Each wheel's stub axle needs a housing on the outside of the chassis wall. Take the wall's outer face as zero, outward positive. The wall is 2.5 thick with a 20 mm hole.

The gearmotor's face lies on the wall's inside. Its pilot is 15.98 across and 2 long, and it has four M3 threads on a 26 circle. Motor and axle must be in line. The axle comes with two 10 × 19 × 5 ball bearings pressed on, 24.3 over their outer faces, and wants 0.2 of end float. A flat cover shuts the outer end, held by the same four screws.

The tyre's middle runs at 40. It brings 24 N standing and 348 N in a drop. A radius of 20 is free, out to 34 with cover and screw heads. Mud and damp are normal. Yearly need: 400.

Alignment decides this part. It is turned from 6061-T6 bar, with the 19.01 bearing bore and the 16.0 motor seat cut from the same end in one chucking. The seat is the smaller bore, so the tool reaches it through the larger one.

The step between them is a floor 1.5 outside the wall, which stops the inner bearing's outer ring. From floor to rim is 24.5, giving the bearings their 0.2 of float under the cover. The outer rings slide in with 0.01 of play.

A 19.95 spigot, 2.3 long, centres the housing in the wall and stops 0.2 short of the motor's face.

The outside is 32 across. The 3.4 screw holes then keep 1.8 of wall to the bore and 1.3 to the outside. In the drop the housing tips on its upper edge, and each of the two lower screws takes about 348 × 40 / (2 × 25.2) = 276 N. Anodising protects it. A 10 µm coat narrows a bore by about 0.01, which is all the play that the bearings have, so both bores are cut 0.01 larger and the sizes given here hold after coating.

CAD program (CadQuery, mm):

```python
"""Bearing housing. One bore for both wheel bearings and, in line with it, the seat of the motor's pilot; z = 0 lies on the wall."""

from math import cos, radians, sin
import cadquery as cq

CLEAR = {3: 3.4, 4: 4.5, 6: 6.6}  # clearance holes
LEAD_IN = 0.4
MOTOR_PILOT = 16
MOTOR_CIRCLE = 26
WHEEL_BEARING = (10, 19, 5)  # 6800 with rubber seals, two for each wheel
HOUSING_D = 32
HOUSING_L = 26
HOUSING_FLOOR = 1.5
SPIGOT_D = 20
SPIGOT_L = 2.3
BEARING_PLAY = 0.01
SPIGOT_PLAY = 0.05


def round_about(diameter, count, start=45):
    return [(diameter / 2 * cos(radians(start + k * 360 / count)), diameter / 2 * sin(radians(start + k * 360 / count))) for k in range(count)]


def turned(points):
    """The half section of a round piece, (radius, z), ready to revolve about z."""
    return cq.Workplane("XZ").polyline(points).close()


MOTOR_SCREWS = round_about(MOTOR_CIRCLE, 4)

spigot, pilot, seat, c = (SPIGOT_D - SPIGOT_PLAY) / 2, MOTOR_PILOT / 2, (WHEEL_BEARING[1] + BEARING_PLAY) / 2, LEAD_IN
housing = (
    turned([(pilot, c - SPIGOT_L), (pilot + c, -SPIGOT_L), (spigot - c, -SPIGOT_L), (spigot, c - SPIGOT_L), (spigot, 0), (HOUSING_D / 2, 0),
            (HOUSING_D / 2, HOUSING_L - c), (HOUSING_D / 2 - c, HOUSING_L), (seat + c, HOUSING_L), (seat, HOUSING_L - c), (seat, HOUSING_FLOOR),
            (pilot, HOUSING_FLOOR)])
    .revolve(360, (0, 0, 0), (0, 1, 0))
    .faces(">Z")
    .workplane(origin=(0, 0, 0))
    .pushPoints(MOTOR_SCREWS)
    .hole(CLEAR[3])
)

result = housing
```
